- Takes the feed drive out of a lathe's headstock, from a sliding gear inside to a change gear outside.
- Datum: the headstock's outer wall face; inward is positive, in mm.
- Ball bearings, bore 20: at 14 to 28 and 126 to 140. Only the first holds the shaft lengthwise.
- Seal for a 20 mm shaft: 0 to 7.
- Sliding gear: bore 20, 22 long, on a 6 × 6 × 45 key. It moves from 56.5–78.5 to 82.5–104.5 and needs a stop at each end.
- Change gear: bore 16, 14 wide, on a 5 × 5 × 10 key, at −40 to −26, or at −56 to −42 for inch threads. A 16 mm spacer fills the rest; a washer and an M6 screw hold both from the end.
- 17 N m, 650 N on the change gear's teeth, 2,030 rpm.
- Oil splash inside. 300 a year.

One shaft has to carry a fixed gear in either of two places and a gear that slides. I turn it from C45, mill the keyseats and grind the seats.

- **Outer end, 16 mm:** the step up to 20 mm is the shoulder for gear and spacer. The shaft ends 0.5 mm short of them, so the washer clamps them and not the shaft. Two keyseats let gear and spacer change places. The seal goes on over this step. Its lip is a little tighter than 20 mm, and a sharp corner of that size can cut it, so the step has a lead-in 3 mm long, from 18 mm up to 20 mm. That leaves a shoulder 1 mm high.
- **Middle, 19.96 mm:** the gear slides here on its long key. The bearing seats keep their full 20 mm.
- **Four circlip grooves:** two rings hold the first bearing, and two end the gear's travel. The second bearing has none, so the shaft can grow with heat.
- **Strength:** the weakest place is the inner 5 mm keyseat, with the gear in its outer place. Counting only a round core of 13 mm, bending gives 650 × 21.5 / 216 = 65 MPa, and torque 17,000 × 16 / (π × 13³) = 39 MPa of shear. C45 carries both easily.

CAD program (FreeCAD, mm):

```python
"""Reverse shaft. For inch threads the first change gear, with its key, changes places with the spacer.

The shaft lies along z, which points inward; the headstock's outer wall face is at z = 90.
"""

import FreeCAD as App
import Part
from FreeCAD import Vector

RUN = 0.04
KEYS = {16: (5, 5, 3), 19: (6, 6, 3.5), 20: (6, 6, 3.5), 24: (8, 7, 4), 25: (8, 7, 4), 72: (12, 8, 5)}  # DIN 6885: width, height, depth in the shaft
CIRCLIPS = {16: (15.2, 1, 2.2, 3.7, 1.7), 20: (19, 1.2, 2.6, 4, 2), 72: (69, 2.5, 6.8, 8.2, 3)}  # DIN 471: groove, thickness, width, lug, plier hole
PAD_X0 = 118
REVERSE_B = 12
REVERSE_X = 156.5
REVERSE_SHIFT = 26
IDLER_END, REVERSE_SEATS = REVERSE_X + REVERSE_SHIFT + REVERSE_B, (PAD_X0 - 14, 216)
REVERSE_CLIPS = (REVERSE_SEATS[0] - 1.25, PAD_X0 + 0.05, REVERSE_X - 11.3, IDLER_END + 0.1)
CHANGE_B = 14
CHANGE_X = 50
INCH_X = CHANGE_X - CHANGE_B - 2


def turned(*profile):
    """Revolves a closed profile of (diameter, z) about z."""
    points = [Vector(d / 2, 0, z) for d, z in profile]
    face = Part.Face(Part.makePolygon(points + points[:1]))
    return face.revolve(Vector(0, 0, 0), Vector(0, 0, 1), 360)


def stepped(start, *steps, edge=0.5):
    """A turned piece of steps (diameter, up to z), chamfered at both ends."""
    starts = [start] + [z for _, z in steps]
    points = [point for (d, z), z0 in zip(steps, starts) for point in ((d, z0), (d, z))]
    (d0, _), (d1, end) = steps[0], steps[-1]
    points = [(d0 - 2 * edge, start), (d0, start + edge), *points[1:-1], (d1, end - edge), (d1 - 2 * edge, end)]
    return turned((0, start), *points, (0, end))


def groove(d0, d1, a, b):
    return turned((d0, a), (d1, a), (d1, b), (d0, b))


def circlip_grooves(d, *places):
    return [groove(CIRCLIPS[d][0], d + 1, z - 0.05, z + CIRCLIPS[d][1] + 0.05) for z in places]


def keyseat(d, start, length):
    width, _, depth = KEYS[d]
    r = width / 2
    x = d / 2 - depth
    end = start + length
    a, b = Vector(x, -r, start + r), Vector(x, -r, end - r)
    c, e = Vector(x, r, end - r), Vector(x, r, start + r)
    outline = Part.Wire([
        Part.LineSegment(a, b).toShape(),
        Part.Arc(b, Vector(x, 0, end), c).toShape(),
        Part.LineSegment(c, e).toShape(),
        Part.Arc(e, Vector(x, 0, start), a).toShape(),
    ])
    return Part.Face(outline).extrude(Vector(depth + 1, 0, 0))


piece = stepped(INCH_X + 0.5, (16, CHANGE_X + CHANGE_B), (20, REVERSE_SEATS[0] + 18), (20 - RUN, REVERSE_SEATS[1]), (20, REVERSE_SEATS[1] + 14))
cuts = [keyseat(16, x + 2.5, 10) for x in (INCH_X, CHANGE_X)]
cuts.append(keyseat(20, REVERSE_X - 8.5, 45))
cuts += circlip_grooves(20, *REVERSE_CLIPS)
step = CHANGE_X + CHANGE_B
cuts.append(turned((17, step - 1.5), (21, step - 1.5), (21, step + 4.5)))  # the seal's lead-in, from 18 at the step to 20 after 3 mm; the tool reaches past both ends
cuts.append(Part.makeCylinder(6 / 2, 19, Vector(0, 0, INCH_X)))
for tool in cuts:
    piece = piece.cut(tool)

result = piece
Part.show(result)
```
